Fixed base of a flat linear-motor slide, 3,000 a year. Datum: centre line, front end, underside.

- Base plate: M3 screws from below at x ±12, y 6.5 and 86.5; 3 m6 dowels at (7.5, 16) and (7.5, 48).
- Ball rows: 1.588 mm balls at x ±22.5, z 6.8, preloaded, carrying 10 N and 0.3 N m from the payload, and the magnets' pull towards the base, about 67 N (0.41 T over 1,000 mm²). A strip 0.5 mm high runs behind them out to x ±23.7.
- Moving table: parts out to x ±22.55; wings above z 8.4.
- Motor: magnets' underside at z 5.25, over a 0.5 mm gap and 2.35 mm of coil and film. The base closes the magnetic circuit.
- Stop pin: 2.8 mm wide, down to z 0.6, sweeps y 1.4 to 27.0 and strikes both ends.
- Floor fixings: M3 at (±18, 11); M2 at (±14.5, 76) and (±18, 86.5); pegs of 1.9 at (0, 41) and (0, 51), of 1.3 at (±18, 83.3).
- Envelope 100 x 55 mm.
- Grinding: no profile radius under 1 mm.

The base has to be magnetic, hard at the raceways and stiff in little height. A channel pressed from 2.5 mm DC01 gives floor and walls in one piece. Stainless 420 would crack at the 1.5 mm inside bend, so I case-harden and plate the mild steel.

Grinding 0.1 mm off the underside leaves a 2.4 mm floor, which just gives the motor its gap. The walls end at z 8.1, 0.3 mm under the wings, and their inner faces are milled to x 22.8, clear of the moving parts.

Each raceway is a right-angled vee, because its flanks can be ground flat. A slot 0.8 mm wide in its root lets the wheel's edge run free and gives the strip 0.15 mm above, below and behind. It leaves 1.15 mm of wall behind. The vees flare over the first 1.2 mm to lead the balls in.

The floor slot is 3.2 x 25.6 mm and hardened with the rest, so its ends can serve as stops. The dowel seats are blind, 2 mm deep.

CAD program (build123d, mm):

```python
"""Rail. A pressed channel: base, lower yoke of the motor and outer raceways."""

from math import pi
from build123d import *

STROKE = 20
OVERRUN = 0.3  # from each end of the stroke to the hard stop
ORIGIN_Y = 20.5  # the table's front edge at the origin
M3 = 3
M2 = 2
THREAD_CHAMFER = 0.15
DOWEL_D, DOWEL_SLOT = 3.02, 3.5  # 3.015 to 3.03 when finished, so that ISO 8734 dowels of 3 m6 go in and out by hand
CLOSE = 0.02  # margin for picking faces by their height
PLAY = 0.05  # margin for picking edges by their place or length
BALL_D = 1.588
BALL_X, BALL_Z = 22.5, 6.8  # the loaded row
RACE_PRELOAD = 0.002  # of a ball into each flank; set within 0.0005 by the balls' size class, and checked by the table's drag
FLANK = BALL_D / 2 - RACE_PRELOAD  # from a ball's centre
RAIL_RELIEF, TABLE_RELIEF = (0.8, 1.35), (0.5, 1.15)  # the slot in each vee's root: width, and depth from the balls' centres
FLARE, FLARE_L = 0.15, 1.2  # the mouth of the rail's raceways
RAIL_L, RAIL_W, RAIL_H = 90, 50, 8.1
SHEET_T, BEND_R = 2.5, 1.5
BASE_STOCK = 0.1  # ground off the base after hardening
FLOOR_Z = SHEET_T - BASE_STOCK
WALL_X, LEDGE_Z = 22.8, 4.7  # the walls' machined inner face and its foot
WALL_CHAMFER, END_CHAMFER = 0.2, 0.25
END_BEVEL_L, END_BEVEL_H = 0.7, 1.5
MOUNT_X, MOUNT_Y, MOUNT_PITCH = 12, 6.5, 80
MOUNT_BORE_D, MOUNT_THREAD_L = 5.5, 2
RAIL_DOWEL_X, RAIL_DOWEL_Y, RAIL_DOWEL_PITCH, RAIL_DOWEL_DEPTH = 7.5, 16, 32, 2
SLOT_W = 3.2
STOPPER_X, STOPPER_Y = 18, 11
PIN_Y = 1.2
PIN_L = 5
SLOT_Y = ORIGIN_Y - STROKE / 2 + PIN_Y + PIN_L / 2
SLOT_L = STROKE + 2 * OVERRUN + PIN_L
POLES_Y = 35.5
COIL_Y = ORIGIN_Y - STROKE / 2 + POLES_Y
FORMER_PEG_PITCH = 10
FORMER_HOLE_D = 2.1
BOARD_SCREW_X = 14.5
BOARD_SCREW_Y = 76
HOLDER_SCREW_X, HOLDER_SCREW_Y = 18, 86.5
HOLDER_PEG_Y = 83.3
HOLDER_HOLE_D = 1.6
SIDES = (-1, 1)
MOUNTS = [(s * MOUNT_X, MOUNT_Y + k * MOUNT_PITCH) for k in (0, 1) for s in SIDES]
STOPPERS = [(s * STOPPER_X, STOPPER_Y) for s in SIDES]
BOARD_SCREWS = [(s * BOARD_SCREW_X, BOARD_SCREW_Y) for s in SIDES]
HOLDER_SCREWS = [(s * HOLDER_SCREW_X, HOLDER_SCREW_Y) for s in SIDES]
HOLDER_PEGS = [(s * HOLDER_SCREW_X, HOLDER_PEG_Y) for s in SIDES]
FORMER_PEGS = [(0, COIL_Y + s * FORMER_PEG_PITCH / 2) for s in SIDES]


def raceways():
    """The section of the right row's two raceways, the rail's and the table's. The slots free the wheel's edge; the ball band runs in the rail's."""
    with BuildSketch() as grooves:
        with Locations((BALL_X, BALL_Z)):
            Rectangle(2 * FLANK, 2 * FLANK, rotation=45)
            for (width, depth), side in ((RAIL_RELIEF, Align.MIN), (TABLE_RELIEF, Align.MAX)):
                Rectangle(depth, width, align=(side, Align.CENTER))
    return grooves.sketch


half = RAIL_W / 2
with BuildPart() as rail:
    with BuildSketch(Plane.XZ) as section:
        with Locations((0, RAIL_H)):
            Rectangle(RAIL_W, RAIL_H + BASE_STOCK, align=(Align.CENTER, Align.MAX))
        fillet(section.vertices().group_by(Axis.Y)[0], BEND_R + SHEET_T)
        with Locations((0, FLOOR_Z + RAIL_H)):
            RectangleRounded(RAIL_W - 2 * SHEET_T, 2 * RAIL_H, BEND_R, mode=Mode.SUBTRACT)
    extrude(amount=-RAIL_L)
    chamfer([e for e in rail.edges().filter_by(Plane.XZ) if e.center().Z < RAIL_H - PLAY], END_CHAMFER)
    # The ground base
    split(bisect_by=Plane.XY)
    # The walls' machined inner faces, their top chamfers and the raceways
    with BuildSketch(Plane.XZ):
        Polygon((0, LEDGE_Z), (WALL_X, LEDGE_Z), (WALL_X, RAIL_H - WALL_CHAMFER), (WALL_X + WALL_CHAMFER, RAIL_H), (0, RAIL_H), align=None)
        Polygon((half, RAIL_H - WALL_CHAMFER), (half, RAIL_H), (half - WALL_CHAMFER, RAIL_H), align=None)
        add(raceways())
        mirror(about=Plane.YZ)
    extrude(amount=-RAIL_L, mode=Mode.SUBTRACT)
    # The raceways' mouths flare, and lead the balls in
    for s in SIDES:
        for y, flank in ((0, FLANK + FLARE), (2 * FLARE_L, FLANK - FLARE)):
            with BuildSketch(Plane.XZ.offset(-y)):
                with Locations((s * BALL_X, BALL_Z)):
                    Rectangle(2 * flank, 2 * flank, rotation=45)
        loft(mode=Mode.SUBTRACT)
    # The walls' ends are bevelled
    with BuildSketch(Plane.YZ):
        Polygon((0, RAIL_H - END_BEVEL_H), (END_BEVEL_L, RAIL_H), (0, RAIL_H), align=None)
        Polygon((RAIL_L, RAIL_H - END_BEVEL_H), (RAIL_L, RAIL_H), (RAIL_L - END_BEVEL_L, RAIL_H), align=None)
    extrude(amount=half, both=True, mode=Mode.SUBTRACT)
    floor = Plane.XY.offset(FLOOR_Z)
    with BuildSketch(floor):
        with Locations((0, SLOT_Y)):
            SlotOverall(SLOT_L, SLOT_W, rotation=90)
        for places, d in ((MOUNTS + STOPPERS, M3), (BOARD_SCREWS + HOLDER_SCREWS, M2),
                          (FORMER_PEGS, FORMER_HOLE_D), (HOLDER_PEGS, HOLDER_HOLE_D)):
            with Locations(places):
                Circle(d / 2)
    extrude(amount=-FLOOR_Z, mode=Mode.SUBTRACT)
    with BuildSketch(floor):
        with Locations(MOUNTS):
            Circle(MOUNT_BORE_D / 2)
    extrude(amount=MOUNT_THREAD_L - FLOOR_Z, mode=Mode.SUBTRACT)
    # Blind dowel seats in the base
    with BuildSketch():
        with Locations((RAIL_DOWEL_X, RAIL_DOWEL_Y)):
            Circle(DOWEL_D / 2)
        with Locations((RAIL_DOWEL_X, RAIL_DOWEL_Y + RAIL_DOWEL_PITCH)):
            SlotOverall(DOWEL_SLOT, DOWEL_D, rotation=90)
    extrude(amount=RAIL_DOWEL_DEPTH, mode=Mode.SUBTRACT)
    # Broken edges round the slot, the counterbores, their threads and the dowel seats
    mouths = lambda z: [w for face in rail.faces().filter_by(Plane.XY).filter_by_position(Axis.Z, z - CLOSE, z + CLOSE) for w in face.inner_wires()]
    rims = [w for w in mouths(FLOOR_Z) if w.length > pi * MOUNT_BORE_D - PLAY] + mouths(MOUNT_THREAD_L)
    rims += [w for w in mouths(0) if abs(w.bounding_box().center().X - RAIL_DOWEL_X) < PLAY]
    chamfer([e for w in rims for e in w.edges()], THREAD_CHAMFER)

result = rail.part
```
